On the outgoing side of a 30 A breaker pole, one conductor links the wire clamp to the arc runner and holds the screw that sets the thermal trip. With x forward from the rail's face and y up from its middle, an M5 screw at y = 36.5 bears on its front at x = 24.1 with a wire of up to 25 mm² clamped behind; case ribs 6.2 mm apart at x = 28.2 to 29.6, y = 41.9 to 45, and side seats 15 mm apart at x = 13.55 to 19.45, y = 28.3 and at x = 2.8, y = 14.05 to 19.45 support it. The 7 mm wide runner is brazed on at y = 11.6, x = 13.4 to 17.6, and an M3 x 4 screw at y = 23 pushes its tail at x = 5.4; tightening to 3.5 N·m must not shift the setting, the pole may lose 4 W, and 300,000 are made yearly.

The setting has to survive wiring, so I keep screw and runner together on one hanging leg. The distance between them then doesn't pass through the plastic case. Two pairs of lugs, 14.6 mm across, are pressed into the seats with 0.05 mm of interference at each edge. The pair near the terminal takes its forces, and the pair on the leg holds the thermal trip.

The strap is stamped from 1.2 mm copper, 9 mm wide, bent with an inside radius of one thickness and silver-plated for the clamped joint. From screw to runner it is about 59 mm long: 1.75 x 10⁻⁵ x 59/10.8 = 0.1 mΩ, or 0.09 W at 30 A.

The sheet alone would give the M3 thread only 1.2/0.5 = 2.4 pitches. A drawn collar adds 1 mm, so it has 4.4. At the terminal a lip narrows to 6 mm between the ribs, and its 9 mm head hangs on them against the screwdriver's thrust.

CAD program (CadQuery, mm):

```python
"""Load strap. Its hanging leg holds both the calibration screw and the bimetal's bracket, so the setting doesn't pass through the case."""

import cadquery as cq

PITCH = 17.8
WALL = 1.4
PLAY = 0.1
SIDE = PITCH / 2
ROOM = SIDE - WALL
STRAP_X, STRAP_LEG, STRAP_T, STRAP_W, BEND_R = 23.5, 2.8, 1.2, 9, 1.2
LUG_W = 2 * (ROOM - 2 * PLAY)
STRAP_LIP, LIP_HOLE, LIP_HOLE_R = (31.1, 42.6), 28, 1.4  # the hole keeps clear of the bend
LIP_EYE = cq.Sketch().regularPolygon(LIP_HOLE_R, 4).vertices().fillet(0.6)
LIP_NECK, LIP_NECK_W = (25.9, 29.6), 6  # the head beyond it hangs on ribs, which take the screwdriver's thrust
LOAD_LUGS = (13.5, 19.5)
LEG_LUGS = (14, 19.5)
LOAD_STRAP = [STRAP_LIP, (STRAP_X, STRAP_LIP[1]), (STRAP_X, 28.3), (STRAP_LEG, 28.3), (STRAP_LEG, 11), (17.6, 11)]
ADJUSTER_AT = 23
ADJUSTER_D = 3
ADJUSTER_COLLAR = 1


def block(x0, x1, y0, y1, z0, z1):
    low = (min(x0, x1), min(y0, y1), min(z0, z1))
    return cq.Workplane("XY", origin=low).box(abs(x1 - x0), abs(y1 - y0), abs(z1 - z0), centered=False)


top, t = LOAD_STRAP[2][1], STRAP_T / 2

# The two sides of the strip, from the lip to the foot
steps = [(0, t), (-t, t), (-t, t), (-t, t), (-t, -t), (0, -t)]
left = [(x + dx, y + dy) for (x, y), (dx, dy) in zip(LOAD_STRAP, steps)]
right = [(x - dx, y - dy) for (x, y), (dx, dy) in zip(LOAD_STRAP, steps)]
strap = cq.Workplane("XY", origin=(0, 0, -STRAP_W / 2)).polyline(left + right[::-1]).close().extrude(STRAP_W)

# Bends: the second one turns the other way
outer = [left[1], right[2], left[3], left[4]]
inner = [right[1], left[2], right[3], right[4]]
for corners, radius in ((inner, BEND_R), (outer, BEND_R + STRAP_T)):
    for x, y in corners:
        strap = strap.edges(cq.selectors.NearestToPointSelector((x, y, 0))).fillet(radius)

# Punched lip
eye = cq.Workplane("XZ", origin=(LIP_HOLE, STRAP_LIP[1], 0)).placeSketch(LIP_EYE).extrude(STRAP_T, both=True)
strap = strap.cut(eye)
for s in (1, -1):
    strap = strap.cut(
        block(*LIP_NECK, STRAP_LIP[1] - t, STRAP_LIP[1] + t, s * LIP_NECK_W / 2, s * STRAP_W)
    )

# Lugs
strap = strap.union(block(*LOAD_LUGS, top - t, top + t, -LUG_W / 2, LUG_W / 2))
strap = strap.union(block(STRAP_LEG - t, STRAP_LEG + t, *LEG_LUGS, -LUG_W / 2, LUG_W / 2))

# Adjuster's collar, extruded and tapped
adjuster = cq.Workplane("YZ", origin=(STRAP_LEG - t, ADJUSTER_AT, 0))
strap = strap.union(adjuster.circle(ADJUSTER_D / 2 + t).extrude(STRAP_T + ADJUSTER_COLLAR))
strap = strap.cut(adjuster.circle(ADJUSTER_D / 2).extrude(STRAP_T + ADJUSTER_COLLAR))

result = strap
```
